On a quadcopter's power board, the battery lead's two solder joints are live at up to 25 V and carry 120 A in bursts. They need a cover that keeps fingers and loose wires off.

Datum: the board's top face, at the axis of an M3 screw that stands up through it.
- The joints sit 12 mm either side of the screw, in 4 mm holes, and rise up to 3.5 mm.
- A lock nut on the screw, 5.5 mm across flats and 4 mm high, stays under the cover.
- The screw ends 11 mm above the board. A 21 mm knob on it holds the cover down and needs at least 5 mm of thread.
- Connectors begin 33 mm from the axis.
- It comes off by hand for inspection.
- 1,000 a year.

The height follows from the screw. The nut takes 4 mm and the knob needs 5 of the 11 mm, so the cover can be 6 mm high at most. I make it 5.8: a 4.0 mm hollow under a 1.8 mm roof. The nut then backs the roof right where the knob presses.

A round shape needs no alignment. At 48 mm across the foot it covers both joints and stays 9 mm short of the connectors. The sides lean in by 10 degrees and the upper edge is rounded at 2 mm, so wires slide over it.

It is injection moulded in PC-ABS of V0 grade, which insulates and puts itself out if a joint overheats. Hollow and screw hole both open along the screw's axis, so a plain two-part mould without slides makes it. The 3.4 mm hole clears the M3 screw.

The part in build123d (millimetres):

```python
"""Power cover. Covers the battery lead's solder joints."""

from build123d import *

M3_CLEAR = 3.4
COVER_D = 48
COVER_H = 5.8
COVER_WALL = 1.8
COVER_DRAFT = 10


def circles(d, places=((0, 0),), plane=Plane.XY):
    with BuildSketch(plane) as sketch:
        with Locations(*places):
            Circle(d / 2)
    return sketch.sketch


def cover_room():
    with BuildPart() as room:
        extrude(circles(COVER_D - 2 * COVER_WALL), COVER_H - COVER_WALL, taper=COVER_DRAFT)
        fillet(room.edges().sort_by(Axis.Z)[-1], 0.8)
        extrude(circles(M3_CLEAR), COVER_H)
    return room.part


with BuildPart() as cover:
    extrude(circles(COVER_D), COVER_H, taper=COVER_DRAFT)
    fillet(cover.edges().sort_by(Axis.Z)[-1], 2)
    add(cover_room(), mode=Mode.SUBTRACT)

result = cover.part
```
